Inside a prosthetic elbow, the thin steel cup of a strain wave gear is clamped to the output hub by six M3 cap screws. Their heads must not bear on the cup directly. Design what goes between.

The cup's boss is 27.2 mm across and 3.6 mm thick. It has six 3.5 mm holes on a 19 mm circle, 60° apart. The hub's 10.98 mm nose comes through the centre and stands out past the boss. Screw heads are 5.5 mm across, and each screw is tightened to about 3.5 kN. The joint carries 40 N m, helped by retaining compound. It runs in gear grease, and nothing may rust or shed flakes there. We build 50 elbows a year.

Six loose washers would do the job, but they are easy to drop into a gearbox. One flat ring replaces them and ties the six clamping spots together.

On the bare boss a head bears on the annulus between 5.5 and 3.5 mm, 14 mm², at about 250 MPa. Through the ring each screw's load widens at about 30°, to a circle 7.8 mm across. Less the cup's 3.5 mm hole, that is 38 mm² of boss at about 90 MPa. The ring is 2 mm thick and as wide as the boss, 27.2 mm.

The bore is 11.3 mm, which clears the hub's nose by 0.16 mm all round, so the nose roughly centres the ring. The screw holes are 3.2 mm, smaller than the cup's, which gives each head a little more to sit on.

Every feature is a through cut, so it is laser-cut from 304 sheet. That needs no plating that could flake into the grease. Dross and scale from the cutting could come loose there too, so the ring is cut under nitrogen, deburred on both faces and washed.

CAD program (build123d, mm):

```python
"""Cup ring."""

import math
from build123d import *

CUT = Mode.SUBTRACT


def outline(points):
    """A face through corners (x, y) or (x, y, corner radius)."""
    face = Face(Wire.make_polygon([p[:2] for p in points]))
    for p in (p for p in points if len(p) > 2):
        face = face.fillet_2d(p[2], [min(face.vertices(), key=lambda v: math.hypot(v.X - p[0], v.Y - p[1]))])
    return face if face.normal_at().Z > 0 else -face


def slab(points, low, high, plane=Plane.XY, mode=Mode.ADD):
    """Extrudes an outline between two heights into the piece being built."""
    return extrude(plane.offset(low) * (outline(points) if isinstance(points, list) else points), amount=high - low, dir=plane.z_dir, mode=mode)


def polar(radius, angle):
    return radius * math.cos(math.radians(angle)), radius * math.sin(math.radians(angle))


def circle_of(radius, count, first=0):
    return [polar(radius, first + k * 360 / count) for k in range(count)]


def rods(d, low, high, spots=((0, 0),), plane=Plane.XY, mode=Mode.ADD):
    """Round bosses between two heights."""
    with BuildSketch(mode=Mode.PRIVATE) as rounds:
        with Locations(*spots):
            Circle(d / 2)
    return slab(rounds.sketch, low, high, plane, mode)


def holes(d, low, high, spots=((0, 0),), plane=Plane.XY):
    return rods(d, low, high, spots, plane, CUT)


CUP_BORE = 11
CUP_BOLT_R = 9.5
CUP_SCREWS = circle_of(CUP_BOLT_R, 6)
CUP_BOSS = 27.2
CUP_RING_T = 2
CUP_RING_HOLE = 3.2

with BuildPart() as ring:
    rods(CUP_BOSS, 0, CUP_RING_T)
    holes(CUP_BORE + 0.3, 0, CUP_RING_T)
    holes(CUP_RING_HOLE, 0, CUP_RING_T, CUP_SCREWS)

result = ring.part
```
